Four such shafts pass a knob's turn through the front cover of a lathe's oil-filled feed box to a crank inside. Counted outward from the cover's inner face, the cover is 12 mm thick with a 16 mm bore, a lip ring for a 16 mm shaft is pressed in from outside and lies at 8.5 to 11.5 mm, a front panel with a 13 mm hole lies at 12 to 14 mm, and the knob starts at 14.2 mm, with a 12 mm bore 28 mm deep and an M6 set screw at 26.2 mm; the crank, 6 mm thick with a 10 mm hole, turns 0.2 mm behind the cover. A hand applies about 2 N m, the crank must keep its angle to the knob, and 1,200 are needed a year.

The shaft needs a seat for the crank, a sealed journal and a stem for the knob, all in line, so it is turned from C45 bar in three steps.

- **Crank seat:** 10.05 mm in diameter and 6 mm long, a press fit in the crank's hole. The crank butts against the journal, which sets its place on the shaft. Its 0.2 mm gap to the cover is set when the knob is clamped on the stem, as the journal itself can slide in the bore.
- **Journal:** 15.96 mm, which leaves 0.04 mm of play in the bore and fills the lip ring. It ends at 11.5 mm, because it couldn't enter the panel's 13 mm hole. A 0.8 mm chamfer there leads the ring on without cutting its lip.
- **Stem:** 11.96 mm, thin enough to pass ring and panel. It reaches 24 mm into the knob.

A flat 10 mm long and about 1 mm deep lies under the set screw. It stops the knob from slipping at 2 N m, and the crank is pressed on in a jig that takes its angle from this flat.

The part in CadQuery (millimetres):

```python
"""Box selector shaft. The chamfer on its journal leads the lip ring on."""

import cadquery as cq

RUN = 0.04
HUB_PRESS = 0.05
END_PLAY = 0.2
SHEET = 2
FLAT, FLAT_LONG = 1, 10  # the flat under a set screw
HEAD_FRONT = -198
FASCIA_Y = HEAD_FRONT - SHEET
KNOB_Y = FASCIA_Y - END_PLAY
CRANK_T = 6
CRANK_SEAT = 10
BOX_FRONT = -186
BOX_JOURNAL = 16


def shaft_flat(d, z):
    return cq.Workplane("XY").box(d, d, FLAT_LONG, centered=(False, True, True)).translate((d / 2 - FLAT, 0, z))


end = BOX_FRONT - HEAD_FRONT - 0.5
inside = BOX_FRONT - KNOB_Y

# From the wall's inner face: the crank is pressed on behind it, in a jig that sets it to the flat.
result = (
    cq.Workplane("XY", origin=(0, 0, -END_PLAY - CRANK_T))
    .circle((CRANK_SEAT + HUB_PRESS) / 2)
    .extrude(CRANK_T)
    .faces(">Z")
    .workplane()
    .circle((BOX_JOURNAL - RUN) / 2)
    .extrude(end + END_PLAY)
    .faces(">Z")
    .edges()
    .chamfer(0.8)
    .faces(">Z")
    .workplane()
    .circle((12 - RUN) / 2)
    .extrude(inside + 24 - end)
    .faces("<Z or >Z")
    .edges()
    .chamfer(0.5)
    .cut(shaft_flat(12, inside + 12))
)
```
